- A swinging arm in a car hood hinge: it joins a pivot on the body to one on the hood and turns 57°.
- Datum: lower pivot, x toward the upper pivot at (106, 0), z toward the brackets. The lower bracket's face is at z = 0 and reaches about 20 mm from the pivot; the upper bracket's face is at z = 4.
- Each pivot: a rivet shoulder 4.8 mm long, and a pressed-in bush of 13 mm outside diameter with a 0.5 mm flange on each side. End play 0.1 mm.
- 24 mm washers on the lower bracket to keep clear of: centred at (22, 22) when shut and (17, -31) when open.
- Shut, a fixed stop meets the arm's edge at about (58, 29) with 430 N.
- Load: 1.1 kN along the line of the pivots.
- The finished hinge hangs from this piece on a 5 mm hook during manufacture.
- Rain and road salt; 100,000 a year.

The shoulder sets the eye: 4.8 mm, less two 0.5 mm flanges and 0.1 mm of play, leaves 3.7 mm. I blank the arm from 4 mm S355 strip and coin the eyes to 3.7 mm, so that the strip's tolerance does not reach the play. The eyes stand 0.5 mm proud, which keeps the arm's faces off the brackets.

The arm is 20 mm wide and dog-legged. Its lower bend passes the washers by about 2 mm at both ends of travel, and its upper elbow lands on the stop. The elbow's 20 mm offset costs 1.1 kN × 20 mm / 267 mm³, about 82 MPa. The 4 mm step between the bracket planes adds at most about 80 MPa, and the direct pull little more. S355 has room for that.

A 2.5 mm rib stiffens the arm. It starts about 23 mm along the arm, beyond the lower bracket's face. An ear beside the upper elbow has a 6 mm hole for the hook.

CAD program (FreeCAD, mm):

```python
"""Short link. Here z = 0 is the arm's front face at its lower end; the lower bracket's face is at z = 1.05."""

import math
import FreeCAD as App
import Part
from FreeCAD import Vector

AC = 106
LINK_T = 4
BEND_R = 4  # inside
SLOPE = 35
STEP_SLOPE = 25
STEP = 4
TABLE, TABLE_H = 500, 30  # the block that forms are cut from reaches past every outline
BUSH_BORE = 12
BUSH_WALL = 0.5
BUSH_D = BUSH_BORE + 2 * BUSH_WALL
EYE_D, EYE_T, EYE_CHAMFER = 22, 3.7, 0.3  # coined to +-0.03 thick, whatever the strip's thickness
BOSS_H, BOSS_D, BOSS_FOOT_D = 0.5, 23, 26  # the coining stands each eye proud of its link
RIB_W, RIB_H = 13.5, 2.5  # lower than the step, so that it passes 2.5 mm from the upper bracket's face
SHORT_W, SHORT_STEP, SHORT_RIB_FROM = 20, (84, 10, -30), 0.25
SHORT_PATH = [(0, 0, 0), (19, -9.5, 15), (66, 23, 18), (AC, 0, 0)]
EAR_AT, EAR_D = (86.5, 29), 6
EAR_OUTLINE = [(65, 20, 0), (65, 29.5, 0), (78, 30.5, 6), (85, 38.5, 7), (95, 34, 7), (93, 19, 5), (100, 14, 0), (90, 8, 0)]
BLEND_R = 2

X = Vector(1, 0, 0)
Z = Vector(0, 0, 1)


def rounded(corners):
    """A line through corners (x, y, radius); it starts and ends at a sharp corner."""
    edges = []
    at = Vector(corners[0][0], corners[0][1], 0)
    for before, (x, y, r), after in zip(corners, corners[1:], corners[2:] + corners[:1]):
        corner = Vector(x, y, 0)
        if r == 0:
            edges.append(Part.LineSegment(at, corner).toShape())
            at = corner
            continue
        back = (Vector(before[0], before[1], 0) - corner).normalize()
        ahead = (Vector(after[0], after[1], 0) - corner).normalize()
        half = back.getAngle(ahead) / 2
        start = corner + back * (r / math.tan(half))
        middle = corner + (back + ahead).normalize() * (r / math.sin(half) - r)
        end = corner + ahead * (r / math.tan(half))
        edges.append(Part.LineSegment(at, start).toShape())
        edges.append(Part.Arc(start, middle, end).toShape())
        at = end
    return Part.Wire(edges)


def rounded_face(corners):
    """The face inside a closed line through corners."""
    return Part.Face(rounded(corners + corners[:1]))


def stepped_table(step, skin):
    """A form with a step across it, `skin` under the sheet's front."""
    x, y, angle = step
    foot = skin * math.tan(math.radians(STEP_SLOPE / 2))
    crown = foot + STEP / math.tan(math.radians(STEP_SLOPE))
    profile = [
        (-TABLE / 2, -skin - TABLE_H, 0),
        (-TABLE / 2, -skin, 0),
        (foot, -skin, BEND_R + skin),
        (crown, STEP - skin, BEND_R + LINK_T - skin),
        (TABLE / 2, STEP - skin, 0),
        (TABLE / 2, -skin - TABLE_H, 0),
    ]
    table = rounded_face(profile).extrude(Z * TABLE).translated(Z * (-TABLE / 2))
    table = table.rotated(Vector(), X, 90)  # stands the profile up
    return table.rotated(Vector(), Z, angle).translated(Vector(x, y, 0))


def sloped_rib(path, foot, crown_r):
    """A rib on z = 0, `foot` wide to each side of path, with a round start and a square end."""
    top = foot - RIB_H / math.tan(math.radians(SLOPE))
    edges = rounded(path).OrderedEdges
    start = edges[0].valueAt(edges[0].FirstParameter)
    ahead = edges[0].tangentAt(edges[0].FirstParameter)
    heading = math.degrees(math.atan2(ahead.y, ahead.x))
    round_end = Part.makeCone(foot, top, RIB_H, start, Z, 180).rotated(start, Z, heading + 90)

    lengths = []
    for edge in edges:
        first, last = edge.FirstParameter, edge.LastParameter
        at = edge.valueAt(first)
        side = Z.cross(edge.tangentAt(first))
        section = Part.Face(Part.makePolygon([
            at - side * foot,
            at + side * foot,
            at + side * top + Z * RIB_H,
            at - side * top + Z * RIB_H,
            at - side * foot,
        ]))
        if isinstance(edge.Curve, Part.Circle):
            turn = math.degrees(last - first)
            lengths.append(section.revolve(edge.Curve.Center, edge.Curve.Axis, turn))
        else:
            lengths.append(section.extrude(edge.valueAt(last) - at))
    rib = round_end.multiFuse(lengths).removeSplitter()

    # the round end leads this fillet too
    crown = max(rib.Faces, key=lambda f: f.CenterOfMass.z)
    return rib.makeFillet(crown_r, [min(crown.Edges, key=lambda e: e.CenterOfMass.x)])


def link_form(path, step, rib_from, skin):
    """All that lies behind a link's front face or its back face: a step, a rib that runs into it, and two coined eyes."""
    # the rib starts past the path's first bend
    line = rounded(path)
    first, bend, second = line.OrderedEdges[:3]
    along = rib_from * line.Length - first.Length - bend.Length
    start = second.valueAt(second.getParameterByLength(along))
    rib = sloped_rib(
        [(start.x, start.y, 0)] + path[2:],
        RIB_W / 2 - skin * math.tan(math.radians(SLOPE / 2)),
        BEND_R + LINK_T - skin,
    ).translated(Z * -skin)
    form = stepped_table(step, skin).fuse(rib)
    # the round end of the rib's foot leads the fillet all along the rib
    circles = [e for e in form.Edges if isinstance(e.Curve, Part.Circle)]
    foot = min(circles, key=lambda e: (round(e.CenterOfMass.z, 3), e.CenterOfMass.x))
    form = form.makeFillet(BEND_R + skin, [foot])
    rise = BOSS_H + (LINK_T - EYE_T if skin else 0)
    for x, z in ((0, -skin), (path[-1][0], STEP - skin)):
        boss = Part.makeCone(BOSS_FOOT_D / 2, BOSS_D / 2, rise, Vector(x, 0, z))
        form = form.fuse(boss)
    return form


def short_form(skin):
    return link_form(SHORT_PATH, SHORT_STEP, SHORT_RIB_FROM, skin)


def short_blank():
    """The link's arm with its two eyes and its ear, bored, as tall as the forms."""
    eyes = [Vector(0, 0, 0), Vector(AC, 0, 0)]
    ear = rounded_face(EAR_OUTLINE).extrude(Z * TABLE_H)
    arm = Part.Face(rounded(SHORT_PATH).makeOffset2D(SHORT_W / 2)).extrude(Z * TABLE_H)
    blank = arm.multiFuse([Part.makeCylinder(EYE_D / 2, TABLE_H, eye) for eye in eyes] + [ear])
    floor = min(blank.removeSplitter().Faces, key=lambda f: f.CenterOfMass.z)
    # out and back rounds the inside corners
    outline = floor.OuterWire.makeOffset2D(BLEND_R).makeOffset2D(-BLEND_R)
    bores = [Part.makeCylinder(BUSH_D / 2, 2 * TABLE_H, eye) for eye in eyes]
    bores.append(Part.makeCylinder(EAR_D / 2, 2 * TABLE_H, Vector(EAR_AT[0], EAR_AT[1], 0)))
    blank = Part.Face(outline).extrude(Z * (2 * TABLE_H))
    for bore in bores:
        blank = blank.cut(bore)
    return blank.translated(Z * -TABLE_H)


link = short_blank().common(short_form(0)).cut(short_form(LINK_T)).removeSplitter()

# breaks the edge for the bush's bend
bush_edges = [
    e for e in link.Edges
    if isinstance(e.Curve, Part.Circle) and abs(e.Curve.Radius - BUSH_D / 2) < 1e-3
]
link = link.makeChamfer(EYE_CHAMFER, bush_edges)

result = link
Part.show(result)
```
